Fitters reach into a robot arm through rectangular openings in its top plates to draw in the cables. Hands and cables must not meet the raw edge of the opening. This part borders it and leaves it usable.

- Opening: 62 mm across the arm and 66 mm along it, with corners of 8 mm radius.
- The plate around it is flat steel, 6 mm thick at the thinnest, with two M4 threads on the arm's centre line, 46 mm either side of the opening's centre.
- Free flat area: 70 mm to each side across the arm, 65 mm each way along it.
- Nothing may stand up that could catch a sleeve.
- No load beyond a leaning hand.
- Visible on the finished machine; dusty room.
- 360 a year.

The frame only has to cover an edge and look tidy, so light flat stock will do: 4 mm aluminium 6061-T6, laser-cut, tumbled to take off the sharp edges and powder-coated.

Outside it is 100 x 110 mm, within the free area. Its own opening is 60 x 64 mm with corners of 7 mm radius, which overhangs the steel by 1 mm all round. Along the upper edge, a hand or cable then meets the tumbled aluminium and not the cut steel. Tighter corners would miss this: a 4 mm radius over the steel's 8 mm leaves 0.24 mm of cut steel bare.

The frame doesn't shield the opening's lower edge. With 1 mm of overhang above 6 mm of steel, a cable that leans more than 9.5 degrees meets that edge, and so does a finger hooked under the plate. The designer of the top plates is therefore asked to round that edge to 1 mm all round each opening. This must be done before the plate is welded into the arm, as the edge is hard to reach afterwards. The plates still lack this rounding, and without it hands and cables can meet a raw edge there. The frame stays flat.

Two M4 countersunk screws hold it on the centre line. The countersinks are 2.3 mm deep, so a 4 mm sheet still has 1.7 mm under each head and the heads finish flush. The bars that take the screws are 23 mm wide, which leaves room for a 9 mm head.

CAD program (OpenSCAD, mm):

```openscad
// Frame.

$fn = 96;

CLEAR = 4.5;  // M4, ISO 273 medium
SIDES = [-1, 1];
FRAME = [100, 110];
FRAME_OPENING = [62, 66];
FRAME_T = 4;
FRAME_RIM = 9;

eps = 0.01;

module rounded_rectangle(size, r) {
    offset(r = r)
        square([size[0] - 2 * r, size[1] - 2 * r], center = true);
}

// A countersunk hole down from the origin, for a screw of size m.
module countersunk(m, d, depth) {
    sink = 1.13 * m - d / 2;
    translate([0, 0, -depth - eps])
        cylinder(d = d, h = depth + 2 * eps);
    translate([0, 0, -sink])
        cylinder(r1 = d / 2, r2 = 1.13 * m + eps, h = sink + eps);
}

module frame_screws(size, z = 0) {
    for (s = SIDES)
        translate([0, s * (size[1] / 2 - FRAME_RIM), z])
            children();
}

module trim_frame(size, opening) {
    difference() {
        linear_extrude(FRAME_T)
            difference() {
                rounded_rectangle(size, 2);
                rounded_rectangle([opening[0] - 2, opening[1] - 2], 7);  // the steel's corners are 8: it overhangs them by 1 all round
            }
        frame_screws(size, FRAME_T)
            countersunk(4, CLEAR, FRAME_T);
    }
}

trim_frame(FRAME, FRAME_OPENING);
```
